A folding knife has a flat spring in its spine, and this pin is the fulcrum that the spring bends over. It passes through the spring's 2.5 mm eye, two steel liners 1.5 mm thick with 2.5 mm holes and 3.33 mm between them, and a wooden scale on each side. The scales' outer faces lie 7.05 mm from the mid-plane at this point and slope slightly. Their holes open at 60 degrees to 3.1 mm, and the pin has to hold the stack together there and end flush, as a bright dot that the buyer sees. The spring's finger is lifted with 160 N at a point 50.9 mm ahead, and its tail is held 15.8 mm behind. Wet hands touch the pin, no lead is allowed in it, and 20,000 are wanted a year.

The lever decides the load: 160 N x (50.9 + 15.8) / 15.8 = 675 N on the pin. It is carried by two sections of a 2.5 mm shank, 4.9 mm² each, at 69 MPa. Unleaded nickel silver takes that, stays bright and is soft enough to spread without splitting the wood.

The pin is cut from wire, and its ends are spun at assembly. The shank is plain and 2.5 mm throughout, so it fits the spring's eye and both liners without a step.

Each end widens at 60 degrees to 3.1 mm over the last 0.5 mm, which locks the scales down. The finished pin is 14.1 mm long. Its ends follow the slope of the crowned wood, because they are ground and buffed together with the handle.

CAD program (CadQuery, mm):

```python
"""Centre pin."""

import math
import cadquery as cq

BLADE_T, LINER_T, COVER_T = 2.5, 1.5, 4.2  # the blade; a liner; a scale or bolster
WASHER_T = 0.4
SIDE_PLAY = 0.03  # the blade's pivot is peened down on a feeler of this thickness
CHANNEL = BLADE_T + 2 * WASHER_T + SIDE_PLAY  # the gap between the liners
RIDGE, RIDGE_R = (22, -103.5), 106  # the top of the crown runs along this circle, through both pivots
CROWN_R = 45
COVER_Z = CHANNEL / 2 + LINER_T
CENTRE_PIN = (50.9, 4)
PIN_D = 2.5
PIN_HEAD_D = 3.1
WOOD_SINK = 60


def crown_z(point):
    """Thickness of a scale or bolster at a point."""
    return COVER_T - CROWN_R + math.sqrt(CROWN_R**2 - (math.dist(point, RIDGE) - RIDGE_R) ** 2)


point = CENTRE_PIN
head_d = PIN_HEAD_D
angle = WOOD_SINK

slope = math.tan(math.radians(angle / 2))
depth = (head_d - PIN_D) / 2 / slope
head_z = COVER_Z + crown_z(point)

# The crown of the handle, seen from the pin
crown = (
    cq.Workplane("XZ", origin=(RIDGE[0] - point[0], RIDGE[1] - point[1], 0))
    .center(RIDGE_R, COVER_Z + COVER_T - CROWN_R)
    .circle(CROWN_R)
    .revolve(360, (-RIDGE_R, 0), (-RIDGE_R, 1))
)

# Half the pin, its head carried on above the crown and then cut flush with it
result = (
    cq.Workplane("XZ")
    .polyline([
        (0, 0),
        (PIN_D / 2, 0),
        (PIN_D / 2, head_z - depth),
        (head_d / 2 + slope / 2, head_z + 0.5),
        (0, head_z + 0.5),
    ])
    .close()
    .revolve(360, (0, 0), (0, 1))
    .intersect(crown)
    .mirror("XY", union=True)
)
```
